A 1/14 loader needs a driver's cab with windows all round and a visible interior. Datum: the deck's top, at the steering hinge's axis; y runs rearward.

- Four M2 threads under the deck at x = ±42, y = 36 and 76 hold it.
- The deck starts at y = 17. Ahead of it the cab's skirt hides the hinge; hoses cross there 18 mm below the deck's top.
- The front half of the machine swings 43° each way, no nearer than 55 mm to the hinge's axis at the cab's height.
- The hood stands at y = 118. Width 120 mm at most.
- A separate roof sits 106 mm up, on four 2.2 mm tapping screws at x = ±42, y = 18 and 92.
- Panes are 1 mm thick; the windscreen is curved to a 100 mm radius.
- A wiper arm is glued on below the windscreen, at x = 0, 26 mm up, on a face 9.5 mm ahead of the hinge's axis.
- Lamp leads come up through the floor at (30, 90) and leave near each front corner.
- Load: a 20 N push by hand.
- 300 a year.

The cab has openings on four faces, a floor and a skirt that hooks below it. A mould would need slides on every side, which 300 a year would hardly repay. Powder printing in PA12 makes it in one piece without supports, and the nylon is tough enough for handling.

Walls and floor are 2 mm; the front below the windscreen is a little thicker, up to 3 mm at its outer corners. The top is open, so the side and rear panes, seat and console go in from above before the roof closes it. Four pads inside the upper edge have 1.7 mm holes, 6 mm deep, for the roof's tapping screws.

The front wall follows the windscreen's curve and lies 1 mm back, so the pane finishes the outline. Each side has two windows for one pane glued inside.

The skirt reaches 14 mm below the deck, 4 mm above the hoses. The front tapers in toward the hinge, so the swinging half clears it.

Door seams are 0.5 mm deep, which leaves 1.5 mm of wall. Handles, bolt heads and rear lamps are printed on, since detail costs nothing extra here. A 10 mm hole in the floor passes the leads.

The part in CadQuery (millimetres):

```python
"""Cab. The origin is on the ground under the steering hinge, 177 mm below the deck's top; x runs to the left."""

import math
import cadquery as cq

PLATE = 4
PANE = 1
CLEAR = {1.6: 1.9, 2: 2.4, 2.5: 2.9, 3: 3.4, 4: 4.5, 5: 5.5}
FRAME_X = 40
DECK_Z = 177
DECK_FRONT = 17
CAB_X, CAB_BACK, CAB_SILL, CAB_WAIST, CAB_TOP, CAB_TOP_X, CAB_WALL = 54, 99, 207, 222, 283, 48, 2
SCREEN_R, SCREEN_Y, SCREEN_LEAN = 100, -6, 5
FORE = (0, -1, 0)
UP = (0, 0, 1)


def plan(z=0):
    """The workplane (x, y) at z; it extrudes upward."""
    return cq.Workplane("XY", origin=(0, 0, z))


def side(x=0):
    """The workplane (y, z) at x; it extrudes to the left."""
    return cq.Workplane("YZ", origin=(x, 0, 0))


def front(y=0):
    """The workplane (x, z) at y; it extrudes forward."""
    return cq.Workplane("XZ", origin=(0, y, 0))


def mirrored(half):
    """The corners of a whole outline from those of its half at positive u."""
    return [*half, *((-u, v) for u, v in reversed(half))]


def oblong(u0, v0, u1, v1, r):
    """A rectangle with rounded corners."""
    return cq.Sketch().push([((u0 + u1) / 2, (v0 + v1) / 2)]).rect(u1 - u0, v1 - v0).reset().vertices().fillet(r)


def pair(left):
    """A body on the left and its twin on the right."""
    return left.mirror("YZ", union=True)


def hull(corners):
    """The convex solid around corners."""
    points = [cq.Vector(*c) for c in corners]
    sides = {}
    for i, a in enumerate(points):
        for j, b in enumerate(points[i + 1:], i + 1):
            for c in points[j + 1:]:
                normal = (b - a).cross(c - a)
                if normal.Length < 1e-6:
                    continue
                normal = normal.normalized()
                heights = [(p - a).dot(normal) for p in points]
                if max(heights) < 1e-6 or min(heights) > -1e-6:
                    sides[frozenset(k for k, h in enumerate(heights) if abs(h) < 1e-6)] = normal
    faces = []
    for members, normal in sides.items():
        ring = [points[k] for k in sorted(members)]
        centre = sum(ring, cq.Vector(0, 0, 0)) * (1 / len(ring))
        u = (ring[0] - centre).normalized()
        v = normal.cross(u)
        ring.sort(key=lambda p: math.atan2((p - centre).dot(v), (p - centre).dot(u)))
        faces.append(cq.Face.makeFromWires(cq.Wire.makePolygon(ring, close=True)))
    return cq.Workplane(obj=cq.Solid.makeSolid(cq.Shell.makeShell(faces)))


CAB_SCREWS = [(x, y) for y in (36, 76) for x in (FRAME_X + PLATE / 2, -FRAME_X - PLATE / 2)]
CAB_WIRE_HOLE = (30, 90)
CAB_SKIRT = 163
CAB_FLOOR = DECK_Z + CAB_WALL
LEAN = math.radians(SCREEN_LEAN)
SCREEN = cq.Plane((0, SCREEN_Y, CAB_SILL), (1, 0, 0), (0, math.sin(LEAN), math.cos(LEAN)))  # the foot of the windscreen's middle, +z up its slope
CAB_SIDE = cq.Plane((CAB_X, 0, CAB_WAIST), (0, 1, 0), (CAB_TOP - CAB_WAIST, 0, CAB_X - CAB_TOP_X))  # on the left wall above the waist: u along y, v up
SIDE_WINDOWS, REAR_WINDOW = [(30, 1, 70, 52), (75, 14, 90, 52)], (-41, 228, 41, 272)
ROOF_SCREWS = [(CAB_TOP_X - 6, y) for y in (18, 92)]  # those on the left
WIPER_FOOT = 203
LAMP_WIRE_HOLE = (21, 270)


def greenhouse(inset, low, high):
    x = CAB_X - inset
    top_x = x - (CAB_X - CAB_TOP_X) * (high - CAB_WAIST) / (CAB_TOP - CAB_WAIST)
    upper = front(CAB_BACK - inset).polyline(mirrored([(x, low), (x, CAB_WAIST), (top_x, high)])).close().extrude(120)
    screen = cq.Workplane(SCREEN).workplane(offset=-100).center(0, SCREEN_R).circle(SCREEN_R - PANE - inset).extrude(200)
    return upper.intersect(screen)


def tub(inset, low, high):
    rings = [(27, -13, low), (53, 9, low), (27, -13, 180), (53, 9, 180), (12, SCREEN_Y - 1, high), (36, -0.5, high), (CAB_X, 8.5, high), (CAB_X, 14, low)]
    corners = [(x - inset * (0.4 if y < 0 else 1), y + inset * 1.15, z) for x, y, z in rings] + [(CAB_X - inset, CAB_BACK - inset, z) for z in (low, high)]
    return hull([(way * x, y, z) for x, y, z in corners for way in (1, -1)])


def make_cab():
    cab = (
        tub(0, CAB_SKIRT, CAB_SILL)
        .union(greenhouse(0, CAB_SILL, CAB_TOP))
        .cut(tub(CAB_WALL, CAB_SKIRT - 1, CAB_SILL - CAB_WALL))
        .cut(greenhouse(CAB_WALL, CAB_SILL - 3, CAB_TOP + 1))
    )
    floor = plan(DECK_Z).polyline(mirrored([(26.5, -12), (52.5, 10), (52.5, CAB_BACK - 1)])).close().extrude(CAB_WALL)
    deck_space = plan(DECK_Z).center(0, (DECK_FRONT - 1 + CAB_BACK) / 2).rect(2 * CAB_X, CAB_BACK - DECK_FRONT + 1).extrude(-20)
    cab = cab.union(floor).cut(deck_space)

    windscreen = front(16).polyline(mirrored([(48, CAB_SILL + 3), (39.5, CAB_TOP - 4)])).close().extrude(30).edges("|Y").fillet(2)
    rear_window = front(CAB_BACK).placeSketch(oblong(*REAR_WINDOW, 3)).extrude(CAB_WALL)
    cab = cab.cut(windscreen).cut(rear_window)

    for window in SIDE_WINDOWS:
        cab = cab.cut(pair(cq.Workplane(CAB_SIDE).workplane(offset=-2.5).placeSketch(oblong(*window, 2)).extrude(5)))
    seam_low = CAB_FLOOR + 1
    seams = (
        side(CAB_X)
        .pushPoints([(y + 0.35, (seam_low + CAB_WAIST) / 2) for y in (26, 72)])
        .rect(0.7, CAB_WAIST - seam_low)
        .extrude(-0.5)
    )
    handle = side(CAB_X).placeSketch(oblong(58, 211, 68, 214, 1)).extrude(1.6)
    # a dummy lamp under the roof's corner
    lamp = front(CAB_BACK + 6).placeSketch(oblong(CAB_TOP_X - 3, CAB_TOP - 8, CAB_TOP_X + 3, CAB_TOP - 1, 1)).extrude(6)
    cab = cab.cut(pair(seams)).union(pair(handle)).union(pair(lamp))

    roof_blocks = plan(CAB_TOP).pushPoints([(x + 1, y) for x, y in ROOF_SCREWS]).rect(8, 11).extrude(-6)
    roof_holes = plan(CAB_TOP).pushPoints(ROOF_SCREWS).circle(1.7 / 2).extrude(-6)
    cab = cab.union(pair(roof_blocks)).cut(pair(roof_holes))

    cab = cab.union(front(SCREEN_Y).center(0, WIPER_FOOT - 0.5).rect(8, 7).extrude(3.5))
    for point, way in (((12, -13, 175), FORE), ((33.5, -7.5, 175), (11, -13, 0)), ((46.5, 3.5, 175), (11, -13, 0))):  # bolt heads on the skirt
        cab = cab.union(pair(cq.Workplane(cq.Plane(point, UP, way)).workplane(offset=-0.9).circle(1.3).extrude(1.8)))

    lamp_wire_hole = side(CAB_X).center(*LAMP_WIRE_HOLE).circle(3.5 / 2).extrude(-9)
    screw_holes = plan(DECK_Z).pushPoints(CAB_SCREWS).circle(CLEAR[2] / 2).extrude(CAB_WALL)
    wire_hole = plan(DECK_Z).center(*CAB_WIRE_HOLE).circle(5).extrude(CAB_WALL)
    return cab.cut(pair(lamp_wire_hole)).cut(screw_holes).cut(wire_hole)


result = make_cab()
```
